Inside a watertight robot hull, the motors, battery and electronics tray on the left side need firm threads to stand on, but the 2.66 mm aluminium floor must not be pierced. All screws lie on one straight line along the hull. Measured aft from the front axle, M6 screws stand at 38, 57.3, 125.3, 341.7 and 425.7 mm, and M5 screws at 231, 270 and 323 mm. The feet they hold must all sit at one height. A gearhead passes 14.8 mm above the floor, and the battery's side is 11 mm inboard of the screw line. The worst load is an upward pull of about 1 kN at either of the last two M6 screws, when the lifting drive is overloaded. The hull is welded and then painted. 25 are needed a year.

Eight threads on one line, at one height, call for a single bar rather than eight bosses: it sets the height of every foot at once and spreads the pull along the floor. I take 12.7 × 9.53 mm flat bar in 6061-T6, sawn to 458 mm, which runs 20 mm ahead of the axle line and about 12 mm past the last screw. It can be welded to the aluminium floor, in stitches between the holes so that the threads stay clear of the heat.

The bar's 9.53 mm height gives an M6 thread 1.6 diameters of length and stays below the gearhead. Its width leaves 3.35 mm beside each M6 hole and keeps 4.6 mm from the battery. All holes go straight through the bar, which makes them easy to drill and tap; the unbroken floor closes them from below. The threads are masked when the hull is painted.

The model, in CadQuery:

```python
"""Left rail. y runs aft, from a point 232 mm aft of the front axle; x = 0 is the screw line, and z = 0 the floor."""

import math
import cadquery as cq

SIDES = (1, -1)  # left, right
RAIL_W = 12.7
RAIL_H = 9.53
RAIL_FRONT = -252
RAIL_REARS = {1: 206, -1: 262}
FRONT_Y, REAR_Y, AXLE_Z = -232, 238, 93
BLOCK_SCREW = 38
ANSI25, ANSI40 = (6.35, 3.3, 2.8, 5.8, 2), (12.7, 7.92, 7.2, 12, 3)  # pitch, roller, tooth's width, plates' height, thickness of inner and outer plate together
MOTOR_TEETH, AXLE_TEETH, LIFT_TEETH, FLIPPER_TEETH = 14, 24, 9, 16
LEFT_LINKS, RIGHT_LINKS, FLIPPER_LINKS = 48, 70, 26
MOTOR_Z = 99
BRACKET_SCREWS = (-34, 34)
LIFT_SCREWS = (-44, 40)
SENSOR_FOOT = 16
BATTERY_Y = 38
TRAY_POST_YS = {1: (-1, 91), -1: (-1, 198)}


def chain_span(chain, links, small, large):
    """How far a motor stands along the hull from its shaft, for a chain of so many links."""
    free = links - (small + large) / 2
    centres = chain[0] / 4 * (free + math.sqrt(free**2 - 8 * ((large - small) / 2 / math.pi) ** 2))
    return round(math.sqrt(centres**2 - (MOTOR_Z - AXLE_Z) ** 2), 1)


MOTORS = [(s, FRONT_Y + chain_span(ANSI25, links, MOTOR_TEETH, AXLE_TEETH)) for s, links in zip(SIDES, (LEFT_LINKS, RIGHT_LINKS))]  # side, y
LIFT_Y = REAR_Y - chain_span(ANSI40, FLIPPER_LINKS, LIFT_TEETH, FLIPPER_TEETH)
BRACKET_HOLES = [*((s, y + dy) for s, y in MOTORS for dy in BRACKET_SCREWS), *((1, LIFT_Y + dy) for dy in LIFT_SCREWS)]
side = 1

rail = (
    cq.Workplane("XY", origin=(0, (RAIL_FRONT + RAIL_REARS[side]) / 2, 0))
    .box(RAIL_W, RAIL_REARS[side] - RAIL_FRONT, RAIL_H, centered=(True, True, False))
    .faces(">Z")
    .workplane(origin=(0, 0, 0))
    .pushPoints([(0, y) for y in [*TRAY_POST_YS[side], BATTERY_Y] + [REAR_Y - SENSOR_FOOT, REAR_Y + SENSOR_FOOT] * (side < 0)])
    .hole(5)
    .pushPoints([(0, FRONT_Y + BLOCK_SCREW), *((0, y) for s, y in BRACKET_HOLES if s == side)])
    .hole(6)
)

result = rail
```
